A ball launcher has a folding ramp of two rails. This piece joins the ramp to the chassis and stops it at both ends of its swing.

Datum: x = 0 on the ramp's axle, positive up the ramp; z = 0 at the underside of an acrylic tongue, 2 mm thick and 24.5 wide, which ends at x 9.5.

- Axle: 2 mm, across at z -2.
- Rails: 25 mm apart inside, 5 wide, 9 high and centred on the axle, with 9 mm roots in front of it. In use they rise at 20 degrees; folded they stand at 111.
- Thread-forming screws from above, 2 mm thread, 8 mm long, all with their heads at z 2: tongue, x ±5, y ±7.5; deck, x -14.5, y ±17.5.
- The deck's underside is at z -2 and its edge at x -10.5.
- A battery box lies at z -12.5.
- Load: 5 N on the rail tips, 140 mm from the axle. The tongue can't carry this alone.
- Straight-opening mould; 3,000 a year.

A 5 N push at 140 mm becomes about 82 N where the rails rest close to the axle, so I choose PA6 with 30 % glass and put axle and stops in one piece.

It is a channel 24.6 mm wide, 0.2 clear of each rail, and 10 mm deep, above the battery box. Its webs are 1.6 to 1.8 mm thick. Outside each, a lug stands out 3 mm. Its top slopes at 20 degrees and carries the rail; its front face meets the root when folded.

The channel steps down under the deck and runs on to x -21. This toe bears 6.5 mm in front of the deck screws, so the moment goes into the deck and past the tongue. Two wings reach those screws.

Six bosses, 4.2 mm across with 1.7 mm pilots, take thread-forming screws and are tied to the webs by ribs. Everything releases in a straight pull. The upper mould half forms the webs' outer faces above the lugs; if these widened toward the top, as the webs do elsewhere, they would lock it by up to 0.04 mm. So they lean inward at 0.5 degrees from the lug up, which takes at most 0.09 mm off the web. The 2.05 mm axle holes would need a slide, so they are drilled afterwards.

The model, in FreeCAD:

```python
"""Ramp bracket. x = 0 lies on the axle, z = 0 under the tongue. As moulded (drilled=False), its webs have no holes yet."""

import math
import FreeCAD as App
import Part
from FreeCAD import Vector

DRAFT = 0.5  # degrees, on moulded walls
LEAN = math.tan(math.radians(DRAFT))
LEAD_IN, ROOT_R = 0.3, 0.4  # chamfers at bores; inside corners of mouldings
SHEET = 2
DECK_L = 45
FOOT_H = 15
POST_H = 30
LOWER_TOP = FOOT_H + SHEET
UPPER_Z = LOWER_TOP + POST_H
UPPER_TOP = UPPER_Z + SHEET
PLATE_SCREW_X, PLATE_SCREW_Y = 18.5, 17.5
TONGUE_SCREW_X, TONGUE_SCREW_Y = 33, 7.5
SHAFT_D = 2
SLOPE = 20
RAIL_H = 9
RIB_T = 1.3
HOLE_PITCH = 5
AXLE_X = TONGUE_SCREW_X
AXLE_Z = UPPER_Z
BRACKET_L, BRACKET_W, BRACKET_H, BRACKET_Y = 19, 10, 10, 12.3
BRACKET_FLANGE, BRACKET_WEB = 1.5, 1.8
TOE_X, STEP_X = 12, DECK_L / 2 + 0.2  # the foot takes the ramp's moment past the tongue's root, and its step finds the deck's edge
BOSS_D, BOSS_H, BOSS_PILOT, WING_W = 4.2, 6, 1.7, 6  # for the thread-forming screws
AXLE_BORE, AXLE_WAY = SHAFT_D + 0.05, 3  # drilled through both webs; the flanges are parted over the axle
SEAT_L, SEAT_W = 2.2, 3  # a lug on each web: the rail rests on its top, and folded, the rail's root meets its front


def block(z, x0, x1, y0, y1, height, lean=LEAN):
    """A block on a level rectangle between two corners, narrowing away from it; a negative height goes down."""
    y0, y1 = min(y0, y1), max(y0, y1)
    top, bottom = max(z, z + height), min(z, z + height)
    inset = abs(height) * lean
    t, b = (inset, 0) if height > 0 else (0, inset)
    # A wedge narrows along its y axis, which is then turned to point down
    wedge = Part.makeWedge(x0 + t, -top, y0 + t, y0 + b, x0 + b,
                           x1 - t, -bottom, y1 - t, y1 - b, x1 - b)
    return wedge.rotated(Vector(0, 0, 0), Vector(1, 0, 0), -90)


def channel(x0, x1, height):
    """The space between the webs, with rounded corners under the flange."""
    space = block(-BRACKET_H, x0, x1, -inner, inner, height)
    corners = [e for e in space.Edges if e.BoundBox.XLength > 1 and e.CenterOfMass.z > -BRACKET_H + 1]
    return space.makeFillet(ROOT_R, corners)


def both_sides(shape):
    """The shape and its mirror image across y = 0."""
    return [shape, shape.mirror(Vector(0, 0, 0), Vector(0, 1, 0))]


REAR_SCREWS = [(PLATE_SCREW_X, b * PLATE_SCREW_Y) for b in (-1, 1)]
TONGUE_SCREWS = [(TONGUE_SCREW_X + a * HOLE_PITCH, b * TONGUE_SCREW_Y) for b in (-1, 1) for a in (-1, 1)]
AXLE_DROP = UPPER_TOP - AXLE_Z
SEAT = (App.Placement(Vector(0, 0, -AXLE_DROP), App.Rotation(Vector(0, 1, 0), -SLOPE))
        * App.Placement(Vector(0, 0, -RAIL_H / 2), App.Rotation()))  # the rails' underside, as the bracket has it
drilled = True

rear, step, toe, wing = BRACKET_L / 2, STEP_X - AXLE_X, TOE_X - AXLE_X, PLATE_SCREW_X - AXLE_X
inner, riser = BRACKET_Y - BRACKET_WEB + BRACKET_H * LEAN, step + BRACKET_FLANGE
screws = [(x - AXLE_X, y, 0) for x, y in TONGUE_SCREWS] + [(x - AXLE_X, y, -SHEET) for x, y in REAR_SCREWS]

under_seat = Part.makeBox(80, 80, 40, Vector(-40, -40, -40)).transformed(SEAT.toMatrix())
lug = block(0, rear - SEAT_L, rear, inner + BRACKET_WEB / 2, BRACKET_Y + SEAT_W, -BRACKET_H)
lugs = both_sides(lug.common(under_seat))
# Above the lugs the upper mould half forms the webs' outer faces, so they lean inward from the lug up
relief = block(0, rear - SEAT_L, rear + 1, BRACKET_Y - BRACKET_H * LEAN, BRACKET_Y + 1, -BRACKET_H)
reliefs = both_sides(relief.cut(under_seat))

# A channel, stepped down under the deck
bracket = block(0, toe, rear, -BRACKET_Y, BRACKET_Y, -BRACKET_H)
bracket = bracket.cut(channel(riser, rear + 1, BRACKET_H - BRACKET_FLANGE))
bracket = bracket.cut(channel(toe - 1, rear, BRACKET_H - BRACKET_FLANGE - SHEET)).removeSplitter()
bracket = bracket.cut(block(0, toe, step, -BRACKET_Y, BRACKET_Y, -SHEET, 0))

# The gap between the two flanges, and the axle's way
gap, way = BRACKET_Y - BRACKET_W, BRACKET_Y - BRACKET_WEB
bracket = bracket.cut(block(0, riser + ROOT_R, rear, -gap, gap, -SHEET, 0))
bracket = bracket.cut(block(0, -AXLE_WAY / 2, AXLE_WAY / 2, -way, way, -SHEET, 0))

wing_z = -SHEET - BRACKET_FLANGE
wings = Part.makeBox(WING_W, 2 * PLATE_SCREW_Y, BRACKET_FLANGE, Vector(wing - WING_W / 2, -PLATE_SCREW_Y, wing_z))
wings = wings.multiFuse([
    Part.makeCylinder(WING_W / 2, BRACKET_FLANGE, Vector(wing, b * PLATE_SCREW_Y, wing_z)) for b in (-1, 1)
]).removeSplitter()
bracket = bracket.fuse(wings).removeSplitter()
for relief in reliefs:
    bracket = bracket.cut(relief)
bracket = bracket.multiFuse(lugs).removeSplitter()

# Bosses, tied to the webs; the two at x = 5 to each other too
web = BRACKET_Y - BRACKET_WEB / 2
bosses = [block(0, HOLE_PITCH - RIB_T / 2, HOLE_PITCH + RIB_T / 2, -TONGUE_SCREW_Y, TONGUE_SCREW_Y, -BOSS_H)]
holes = []
for x, y, z in screws:
    bosses.append(block(z, x - RIB_T / 2, x + RIB_T / 2, y, math.copysign(web, y), -BOSS_H - z))
    bosses.append(Part.makeCone(BOSS_D / 2 - BOSS_H * LEAN, BOSS_D / 2, BOSS_H + z, Vector(x, y, -BOSS_H)))
    holes.append(Part.makeCylinder(BOSS_PILOT / 2, BRACKET_H + z, Vector(x, y, -BRACKET_H)))
    holes.append(Part.makeCone(BOSS_PILOT / 2, BOSS_PILOT / 2 + LEAD_IN, LEAD_IN, Vector(x, y, z - LEAD_IN)))
if drilled:
    for b in (-1, 1):
        start, inward = Vector(0, b * BRACKET_Y, -AXLE_DROP), Vector(0, -b, 0)
        holes.append(Part.makeCylinder(AXLE_BORE / 2, BRACKET_WEB + 1, start, inward))
        holes.append(Part.makeCone(AXLE_BORE / 2 + LEAD_IN, AXLE_BORE / 2, LEAD_IN, start, inward))
bracket = bracket.multiFuse(bosses).removeSplitter()
for hole in holes:
    bracket = bracket.cut(hole)

result = bracket.removeSplitter()
Part.show(result)
```
